Design the lid that closes the cylinder of an air gripper from below, 8 bar, 1,500 a year. The gripper bolts down on the same face, so the lid must stay above z = 0, the mounting plane. Datum: its centre.

The body has a recess 56 long in y, 51 wide and 4 deep, then an oval mouth 36.8 x 46.8. M4 threads for countersunk screws are at (19.5, ±18.5) and (-19.5, ±21.5). Air drillings of 2.7 mm come down at (9.5, ±24.5), each sealed by a 3 x 1 O-ring; some users feed air there from below through M3 ports. Air for the piston enters the mouth between z 7 and 8.6.

The piston's underside must stop at z 8.6, pressing with 1,010 N; its 26 mm hub hangs to z 2.4. Switches and cables leave downward from two grooves 5 mm deep in the +x face, within y ±8.2. An O-ring 40 x 1.5 is available for the mouth.

The lid needs a flat seat, a sealed spigot and a stop, at modest stress, so it is milled from flat 6061 bar in two set-ups and anodised.

The plate is 3.9 mm thick, which keeps it 0.1 mm off the mounting plane. A 3 mm oval spigot fills the mouth. Its groove, 1.15 mm deep from the mouth, squeezes the O-ring by 23% while the plate bears metal on metal.

A collar 32 mm across rises to z 8.6 and stops the piston. Two 6 mm gaps let air through it into a 28 mm pocket round the hub. The pocket leaves a 2 mm floor: 0.75 x 0.8 x 14²/2² = 29 MPa at 8 bar.

The uneven screw pattern is carried over, so the lid fits one way only. M3 threads run through under the air drillings, with 5 mm seats for their O-rings on top. Where no air is fed from below, M3 x 3 set screws with sealant must close them; the thread under each seat is 3.15 mm long. A notch 20 mm long and 5 mm deep lets switches and cables out.

CAD program (FreeCAD, mm):

```python
"""Base cover. Its underside is at z = 0 here, which is z = 0.1 from the mounting plane."""

import FreeCAD as App
import Part
from FreeCAD import Vector

WIDTH = 51
EDGE = 0.3  # chamfer on edges and mouths
PORT_FACE = WIDTH / 2
SEAT_EDGE = 0.2
PORT_Y = 24.5
AIR_X = 9.5
WINDOW_HEIGHT = 1.6
RECESS_LENGTH, RECESS_DEPTH = 56, 4
BASE_Z = 0.1  # the gripper stands on its feet, never on the cover
BASE_LENGTH, BASE_THICKNESS = RECESS_LENGTH - 0.3, RECESS_DEPTH - BASE_Z
NOTCH_LENGTH, NOTCH_DEPTH, NOTCH_RADIUS = 20, 5, 3  # the switches and their cables pass here
SPIGOT_HEIGHT, SPIGOT_PLAY = 3, 0.12
GASKET_GROOVE_DEPTH = 1.15
GASKET_GROOVE_WIDTH = 1.9
GASKET_LAND = 0.5
COLLAR_D, COLLAR_GAP = 32, 6  # the piston's lower stop, and the way for the air through it
POCKET_D, BASE_FLOOR = 28, 2  # takes the piston's hub
PORT_SEAT_D = 5
PORT_SEAT_DEPTH = 0.75
BASE_SCREW_X, BASE_SCREW_FRONT, BASE_SCREW_REAR = 19.5, 18.5, 21.5  # unequal in y, so the cover fits one way only
BASE_THREAD = 4
BASE_SCREW_HOLE, BASE_PORT_THREAD = 4.5, 3
BORE_WIDTH, BORE_LENGTH = 36, 46
MOUTH_STEP = 0.4
SPIGOT_Z = RECESS_DEPTH + SPIGOT_HEIGHT
GASKET_Z = RECESS_DEPTH + GASKET_LAND + GASKET_GROOVE_WIDTH / 2
PISTON_Z = SPIGOT_Z + WINDOW_HEIGHT
SCREW_HEAD = {2.5: 5.6, 4: 8.96, 5: 11.2}  # ISO 10642
SCREW_SUNK = {2.5: 0.2, 4: 0.1, 5: 0.1}
CORNERS = ((1, 1), (-1, 1), (-1, -1), (1, -1))
BASE_SCREWS = [(i * BASE_SCREW_X, j * (BASE_SCREW_FRONT if i > 0 else BASE_SCREW_REAR)) for i, j in CORNERS]
AIR_HOLES = [(AIR_X, -PORT_Y), (AIR_X, PORT_Y)]


def countersink_d(thread):
    return SCREW_HEAD[thread] + 2 * SCREW_SUNK[thread]


def hole(x, y, d, depth, mouth=EDGE):
    """The room of a hole that runs up from z = 0: mouth is its chamfer."""
    cone = Part.makeCone(d / 2 + mouth, d / 2, mouth, Vector(x, y, 0))
    return cone.fuse(Part.makeCylinder(d / 2, depth - mouth, Vector(x, y, mouth)))


def countersunk_hole(x, y, thread, d, depth):
    return hole(x, y, d, depth, mouth=(countersink_d(thread) - d) / 2)


def oval(less, z, height):
    """A solid with the outline of the bore, smaller by `less` on every side."""
    r = BORE_WIDTH / 2 - less
    s = (BORE_LENGTH - BORE_WIDTH) / 2
    outline = Part.Wire([
        Part.LineSegment(Vector(r, -s, z), Vector(r, s, z)).toShape(),
        Part.Arc(Vector(r, s, z), Vector(0, s + r, z), Vector(-r, s, z)).toShape(),
        Part.LineSegment(Vector(-r, s, z), Vector(-r, -s, z)).toShape(),
        Part.Arc(Vector(-r, -s, z), Vector(0, -s - r, z), Vector(r, -s, z)).toShape(),
    ])
    return Part.Face(outline).extrude(Vector(0, 0, height))


def edges_at(shape, z):
    """The edges that lie at height z."""
    return [e for e in shape.Edges if abs(e.BoundBox.ZMin - z) < 1e-3 and abs(e.BoundBox.ZMax - z) < 1e-3]


# Base cover, with the notch under the sensor grooves
notch = Part.makeBox(2 * NOTCH_DEPTH, NOTCH_LENGTH, BASE_THICKNESS,
                     Vector(PORT_FACE - NOTCH_DEPTH, -NOTCH_LENGTH / 2, 0))
notch = notch.makeFillet(NOTCH_RADIUS, [e for e in notch.Edges if e.BoundBox.ZLength > BASE_THICKNESS / 2])
cover = Part.makeBox(WIDTH, BASE_LENGTH, BASE_THICKNESS, Vector(-WIDTH / 2, -BASE_LENGTH / 2, 0))
cover = cover.cut(notch)
cover = cover.makeChamfer(EDGE, edges_at(cover, 0))
cover = cover.makeChamfer(SEAT_EDGE, edges_at(cover, BASE_THICKNESS))

# Spigot, with the groove of its O-ring
spigot = oval(SPIGOT_PLAY / 2 - MOUTH_STEP, BASE_THICKNESS, SPIGOT_HEIGHT)
spigot = spigot.makeChamfer(EDGE, edges_at(spigot, BASE_THICKNESS + SPIGOT_HEIGHT))
groove_z = GASKET_Z - BASE_Z - GASKET_GROOVE_WIDTH / 2
groove = oval(-MOUTH_STEP, groove_z, GASKET_GROOVE_WIDTH)
groove = groove.cut(oval(GASKET_GROOVE_DEPTH - MOUTH_STEP, groove_z, GASKET_GROOVE_WIDTH))
cover = cover.fuse(spigot.cut(groove)).removeSplitter()

# The collar stops the piston, and the air passes through its gap into the pocket round the hub
collar = Part.makeCylinder(COLLAR_D / 2, PISTON_Z - SPIGOT_Z, Vector(0, 0, SPIGOT_Z - BASE_Z))
gap = Part.makeBox(COLLAR_GAP, COLLAR_D + 2, PISTON_Z - SPIGOT_Z,
                   Vector(-COLLAR_GAP / 2, -COLLAR_D / 2 - 1, SPIGOT_Z - BASE_Z))
cover = cover.fuse(collar.cut(gap)).removeSplitter()
cover = cover.cut(Part.makeCylinder(POCKET_D / 2, PISTON_Z, Vector(0, 0, BASE_FLOOR)))

for x, y in BASE_SCREWS:
    cover = cover.cut(countersunk_hole(x, y, BASE_THREAD, BASE_SCREW_HOLE, BASE_THICKNESS))
for x, y in AIR_HOLES:  # M3 ports for supply without hoses
    cover = cover.cut(hole(x, y, BASE_PORT_THREAD, BASE_THICKNESS, mouth=SEAT_EDGE))
    cover = cover.cut(Part.makeCylinder(PORT_SEAT_D / 2, PORT_SEAT_DEPTH,
                                        Vector(x, y, BASE_THICKNESS - PORT_SEAT_DEPTH)))

result = cover.removeSplitter()
Part.show(result)
```
